A bought zoom lens is set by a ring round its barrel, 38 mm in diameter and 15 mm high, that turns 75 degrees each way. A motor drives it through a pinion of module 1 with 32 teeth, whose axis is 42 mm from the lens's and whose teeth lie 2 to 8 mm above the ring's lower end. Design the gear on the ring. A fixed clamp begins 15 mm above that same end, and guide rails stand 33 mm behind the axis. In front of the rails, 22 to 28 mm behind the axis, a plate has a window for the gear, 40 mm wide, from 1 mm below the ring's lower end up to the clamp. The ring sees 0.3 N m at most. A Hall switch, which stands 35 degrees forward of straight right and whose nose is 24 mm from the axis and 10 to 15 mm above the ring's lower end, has to find a home mark, a magnet 3 mm across and 2 thick. The lens must not be drilled, and 60 gears are needed a year.

Centre distance and pinion fix the teeth: 2 x 42 - 32 = 52. At 0.3 N m the tooth force is 0.3 / 0.026 = 11.5 N, so strength is no issue and 6 mm of face width is ample. The tips reach 27 mm, clear of the rails. Where they enter the plate's window, 22 mm behind the axis, the gear is 31 mm wide, which leaves 4 mm on each side.

The blank is turned from 6061 bar and hobbed on its own bore, which keeps the teeth true to the lens. The bore is 38.04 mm, so the gear slides over the ring. Each tooth is thinned by 0.1 mm for backlash.

A hub above the teeth, 46 mm across and 6.5 high, gives a wall of 4 mm. An M3 set screw in it grips the ring, which stays undrilled. The magnet sits flush in a 3.1 mm hole in the hub's side, at the switch's height, with 2 mm of metal behind it and 1 mm of air in front. In the middle of the ring's travel it stands 37 degrees to the rear of straight right, so it meets the switch after 37 + 35 = 72 of the 75 degrees. The gear ends 0.5 mm below the clamp.

The part in CadQuery (millimetres):

```python
"""Zoom gear. z = 0 is its lower face, 2 mm above the ring's lower end; x points right and y to the rear, with the ring in the middle of its travel."""

import math
import cadquery as cq

BREAK = 0.5  # lead-ins and broken edges
MAGNET_D, MAGNET_T, MAGNET_IN = 3, 2, 2.5  # the home mark: the magnet's diameter and thickness, and its middle's distance from the hub's end
ZOOM_D = 38
MODULE = 1
GEAR_TEETH = 52
GEAR_W = 6
GEAR_HUB_H = 6.5
GEAR_HUB = 46
BACKLASH = 0.1
GEAR_BORE = ZOOM_D + 0.04
ZOOM_MAGNET_ANGLE = 37


def polar(radius, angle):
    return radius * math.cos(math.radians(angle)), radius * math.sin(math.radians(angle))


def magnet_seat(hub, angle, z):
    return cq.Plane(origin=(*polar(hub / 2 - MAGNET_T, angle), z), xDir=(0, 0, 1), normal=(*polar(1, angle), 0))


GEAR_MAGNET = magnet_seat(GEAR_HUB, ZOOM_MAGNET_ANGLE, GEAR_W + GEAR_HUB_H - MAGNET_IN)


def spur_outline(teeth):
    """Involute teeth of 20 degrees, the first on x."""
    pitch = MODULE * teeth / 2
    base, root, tip = pitch * math.cos(math.radians(20)), pitch - 1.25 * MODULE, pitch + MODULE
    roll = lambda r: math.sqrt(max(r * r / base**2 - 1, 0)) - math.acos(min(base / r, 1))
    half = lambda r: math.degrees((math.pi * MODULE / 2 - BACKLASH) / (2 * pitch) + roll(pitch) - roll(r))
    outline = cq.Workplane("XY").moveTo(*polar(root, half(root) - 360 / teeth))
    for k in range(teeth):
        at = 360 * k / teeth
        outline = (
            outline.lineTo(*polar(root, at - half(root)))
            .threePointArc(polar(pitch, at - half(pitch)), polar(tip, at - half(tip)))
            .lineTo(*polar(tip, at + half(tip)))
            .threePointArc(polar(pitch, at + half(pitch)), polar(root, at + half(root)))
        )
    return outline.close()


def spur_gear(teeth, hub, hole):
    gear = (
        spur_outline(teeth)
        .extrude(GEAR_W)
        .union(cq.Workplane("XY", origin=(0, 0, GEAR_W)).circle(hub / 2).extrude(GEAR_HUB_H))
        .cut(cq.Workplane("XY").circle(hole / 2).extrude(GEAR_W + GEAR_HUB_H))
        .faces(">Z")
        .edges(cq.selectors.RadiusNthSelector(0))
        .chamfer(BREAK)
    )
    screw = cq.Workplane("YZ", origin=(0, 0, GEAR_W + GEAR_HUB_H / 2)).circle(3 / 2).extrude(hub)
    return gear.cut(screw)


magnet = cq.Workplane(GEAR_MAGNET).circle((MAGNET_D + 0.1) / 2).extrude(MAGNET_T + 1)

result = spur_gear(GEAR_TEETH, GEAR_HUB, GEAR_BORE).cut(magnet)
```
